We need the support for a control box on a hanging greenhouse machine. It should also shield the box's underside from knocks without holding water. The box is 157 wide, 248 high and 74 deep, including a lid that pulls straight off the front. Datum: the box's back plane, its middle line and its lower edge. The box is fixed from inside with four M6 screws, 25 either side of the middle, at 18 and 71 up; nobody can hold a nut behind. Behind the back plane stand two vertical plate edges, 3 mm thick and 58.5 either side of the middle, from 2 below the datum to 107 above. They will be trimmed to meet your part and joined to it. The box weighs up to 4 kg, and people hit its stop button, 60 up, with perhaps 100 N. Wet, warm air. One per machine, 40 machines a year.

One folded piece of 1.5 mm stainless does both jobs: a back plate that carries the box and a shallow tray below it. Laser and brake need no tooling at 40 a year.

The back is 120 high and reaches 102 above the box's lower edge, so it takes all four screws and lies along almost the full length of the two plate edges. A push on the stop button goes straight through the back into them. The weight's moment is small, 4 kg × 9.81 × 37 mm = 1.5 N m.

Four 8.7 holes take clinch nuts, so the box is screwed on from inside alone.

The tray is as wide as the box and as deep, and its other three walls are 17 high. They stop 0.5 mm below the lid's edge, so the lid still comes straight off. A 6 mm hole in the middle of the floor drains it. The walls run on to the corners, where they are tacked.

The model, in CadQuery:

```python
"""Box tray.

Z points up and the box's front faces -Y. The box's middle line is at x = 0, its back plane at y = -176 and its lower edge at z = -116.
"""

import cadquery as cq

SHEET = 1.52
CLINCH = {3: (4.2, 6.3, 1.5), 4: (5.4, 7.9, 2), 6: (8.7, 11, 4)}  # self-clinching nuts: hole, body, height
DRAIN = 6
BOX_W = 157
BOX_D = 74
BOX_FRONT = -250
BOX_BACK = BOX_FRONT + BOX_D
TRAY_LOW, TRAY_H, TRAY_BACK_H, BOX_SCREW_X, BOX_SCREW_ZS = -133.5, 17, 120, 25, (-45, -98)


def both(half):
    return -half, half


def folded(plane, width, rim, back, half):
    """Sheet folded up at both ends of width, to rim and to back, and extruded half each way."""
    t, w = SHEET, width / 2
    return (
        cq.Workplane(plane)
        .moveTo(-w, rim)
        .lineTo(-w, 2 * t)
        .tangentArcPoint((-w + 2 * t, 0), relative=False)
        .lineTo(w - 2 * t, 0)
        .tangentArcPoint((w, 2 * t), relative=False)
        .lineTo(w, back)
        .lineTo(w - t, back)
        .lineTo(w - t, 2 * t)
        .tangentArcPoint((w - 2 * t, t), relative=False)
        .lineTo(-w + 2 * t, t)
        .tangentArcPoint((-w + t, 2 * t), relative=False)
        .lineTo(-w + t, rim)
        .close()
        .extrude(half, both=True)
    )


def tray(length, width, deep, back):
    """Sheet folded up on four sides from z = 0, corner to corner. back: a higher wall at +y."""
    # the corners are tacked; the beads are left out
    t, m = SHEET, SHEET / 2
    x, y = length / 2 - m, width / 2 - m
    part = folded("YZ", width, deep, back, length / 2 - 2 * t).union(
        folded("XZ", length, deep, deep, width / 2 - 2 * t)
    )
    for side in (-1, 1):  # each wall runs on to the corner
        top = back if side > 0 else deep
        part = part.union(
            cq.Workplane("XY", origin=(0, side * y, 2 * t))
            .box(2 * (x - m - 0.15), t, top - 2 * t, centered=(True, True, False))
        ).union(
            cq.Workplane("XY", origin=(side * x, 0, 2 * t))
            .box(t, 2 * (y - m - 0.15), deep - 2 * t, centered=(True, True, False))
        )
    return part


BOX_SCREWS = [(x, z) for x in both(BOX_SCREW_X) for z in BOX_SCREW_ZS]

screw_holes = (
    cq.Workplane("XZ", origin=(0, BOX_BACK - SHEET, 0))
    .pushPoints(BOX_SCREWS)
    .circle(CLINCH[6][0] / 2)
    .extrude(-6)
)
drain = (
    cq.Workplane("XY", origin=(0, (BOX_FRONT + BOX_BACK) / 2, TRAY_LOW - 1))
    .circle(DRAIN / 2)
    .extrude(6)
)

shelf = (
    tray(BOX_W, BOX_D + SHEET, TRAY_H, back=TRAY_BACK_H)
    .translate((0, (BOX_FRONT + BOX_BACK + SHEET) / 2, TRAY_LOW))
    .cut(screw_holes)
    .cut(drain)
)

result = shelf
```
